One shaft carries the whole rotor of a direct-drive servo motor and is also its output. It turns at up to 6,000 rpm.

Positions run rearward from the output shoulder.
- Customer's hub: 11 k6, 23 mm long in front of the shoulder, key 4 x 4 x 18 mm, centre hole DIN 332-D M4.
- Seal lip on 17 mm diameter, between 0.5 and 7.5 mm.
- Front bearing, 17 mm bore, 10.5 to 22.5 mm, fixed both ways.
- Two rotor packs with a balancing ring at each end, 18 mm bore, 35.9 to 107.9 mm, fitted from the rear. The packs have an inner key 2.8 mm wide and 0.7 mm high.
- Rear bearing, 12 mm bore, 137 to 145 mm.
- Encoder: 1:3 cone, 7.5 mm across at 151 mm, drawn in by an M3 screw that reaches 11.5 mm in.

Loads are 7.6 Nm peak, and 710 N across the middle of the output end. Yearly need: 6,000.

The bending load decides the front end. 710 N x 11.5 mm puts 62 MPa in the 11 mm diameter at the shoulder, reversing every turn. C45 carries that with a 0.4 mm radius there.

The shaft is turned from bar, its keyways are milled, the seal's track is induction hardened, and the seats are ground between centres so that they run true to each other. The encoder's 1:3 cone can't seat a 60 degree centre. The rear end therefore first gets a centre hole no more than 5 mm across, and the cone, which takes its place, is bored after grinding, true to the rear journal.

The largest diameter is a 21.5 mm collar between front bearing and rotor. It stops both, and it takes the force when parts are pressed on from the rear. A 16.2 mm groove in front of the bearing holds a circlip.

The rotor's seat is ground to 18.03 mm for a press fit. Its keyway is 3 mm wide and 0.9 mm deep and runs out on the 16.5 mm neck, so the packs can slide on from the rear. The output keyway is cut 3.98 mm wide, which keeps the key in place until a hub is fitted.

The part in OpenSCAD (millimetres):

```openscad
// Shaft.

$fn = 96;
eps = 0.01;

PITCH = [[3, 0.5], [4, 0.7]];
SHAFT_TAP = [10, 13];
TAIL_TAP = [13.2, 15.5];
FRONT_BEARING = [17, 40, 12];
FRONT_BEARING_Y = 10.5;
REAR_BEARING = [12, 28, 8];
REAR_BEARING_Y = 137;
SHAFT_CLIP_T = 1;
SHAFT_CLIP_GROOVE = 16.2;
CLIP_PLAY = 0.1;
END_D = 11;
END_L = 23;
COLLAR_D = 21.5;
CORE_SEAT_D = 18;
NECK_D = 16.5;
SHAFT_END_Y = 151;
TIGHT = 0.005;  // the middle of k5, to which the end and both journals are ground
CENTRE_D = 6.7;
SHOULDER_R = 0.4;
KEY_W = 4;
KEY_L = 18;
KEY_DEPTH = 2.5;
KEY_INSET = 2.5;
KEYWAY_W = 3.98;  // 4 N9; the keyway faces -y
TAPER_D = 7.5;
TAPER_L = 6;
TAPER = 1 / 3;  // the encoder's 1:3 cone
STATOR_SHEET = 0.35;
STATOR_SHEETS = 188;
STATOR_Y = 39;
SHEET = 0.5;
ROTOR_SHEETS = 66;
CORE_PRESS = 0.03;
CORE_KEYWAY = [3, 0.9];
BALANCE_T = 3;
STACK_L = STATOR_SHEETS * STATOR_SHEET;
CORE_L = ROTOR_SHEETS * SHEET;
ROTOR_Y = STATOR_Y + STACK_L / 2 - CORE_L;

// A blind tapped hole from z = 0 down: the thread at its major diameter, then the tap drill and its point.
module tapped(d, depths, point = 140) {
    core = (d - lookup(d, PITCH)) / 2;
    thread = depths[0];
    drilled = depths[1];
    rotate_extrude()
        polygon([
            [0, eps], [0, -drilled - core * tan(90 - point / 2)], [core, -drilled],
            [core, -thread], [d / 2, -thread], [d / 2, eps]
        ]);
}

// Corners [r, z] of the shaft from front to rear.
function shaft_profile() =
    let (
        end = (END_D + TIGHT) / 2,
        journal = (FRONT_BEARING[0] + TIGHT) / 2,
        seat = (CORE_SEAT_D + CORE_PRESS) / 2,
        tail = (REAR_BEARING[0] + TIGHT) / 2,
        clip = FRONT_BEARING_Y - SHAFT_CLIP_T - CLIP_PLAY,
        collar = FRONT_BEARING_Y + FRONT_BEARING[2],
        first = ROTOR_Y - BALANCE_T,
        last = ROTOR_Y + 2 * CORE_L + BALANCE_T + 2
    )
    [
        [END_D / 2 - 0.6, -END_L],
        [end, 0.6 - END_L],
        // the fillet at the shoulder
        for (a = [180:-7.5:90])
            [end + SHOULDER_R + SHOULDER_R * cos(a), -SHOULDER_R + SHOULDER_R * sin(a)],
        [journal - 0.3, 0],
        [journal, 0.8],
        [journal, clip],
        [SHAFT_CLIP_GROOVE / 2, clip],
        [SHAFT_CLIP_GROOVE / 2, FRONT_BEARING_Y],
        [journal, FRONT_BEARING_Y],
        [journal, collar],
        [COLLAR_D / 2, collar],
        [COLLAR_D / 2, first],
        [seat, first],
        [seat, last - 1],
        [CORE_SEAT_D / 2 - 0.3, last],
        [NECK_D / 2, last + 1],
        [NECK_D / 2, REAR_BEARING_Y],
        [tail, REAR_BEARING_Y],
        [tail, SHAFT_END_Y - 1],
        [REAR_BEARING[0] / 2 - 0.3, SHAFT_END_Y]
    ];

// A round-ended keyway from z = first to last, its floor at y, open towards -y.
module keyway(y, first, last, width) {
    translate([0, y, 0])
        rotate([90, 0, 0])
            linear_extrude(KEY_W)
                hull()
                    for (z = [first + width / 2, last - width / 2])
                        translate([0, z]) circle(d = width);
}

// Where the keyway of the rotor's packs begins and ends; it runs out on the neck.
first = ROTOR_Y - BALANCE_T + 1;
last = ROTOR_Y + 2 * CORE_L + BALANCE_T + 6;

module shaft() {
    centre_l = CENTRE_D / 2 / tan(30);
    taper_l = TAPER_L + 0.5;
    difference() {
        rotate_extrude()
            polygon(concat([[0, -END_L]], shaft_profile(), [[0, SHAFT_END_Y]]));

        // front tap and centre
        translate([0, 0, -END_L]) mirror([0, 0, 1]) {
            tapped(4, SHAFT_TAP);
            translate([0, 0, -centre_l])
                cylinder(h = centre_l + eps, r1 = 0, r2 = CENTRE_D / 2 + eps * tan(30));
        }

        // tail tap and the encoder's taper
        translate([0, 0, SHAFT_END_Y]) {
            tapped(3, TAIL_TAP);
            translate([0, 0, -taper_l])
                cylinder(h = taper_l + eps, d1 = TAPER_D - taper_l * TAPER, d2 = TAPER_D + eps * TAPER);
        }

        keyway(KEY_DEPTH - END_D / 2, KEY_INSET - END_L, KEY_INSET + KEY_L - END_L, KEYWAY_W);
        keyway(CORE_KEYWAY[1] - CORE_SEAT_D / 2, first, last, CORE_KEYWAY[0]);
    }
}

shaft();
```
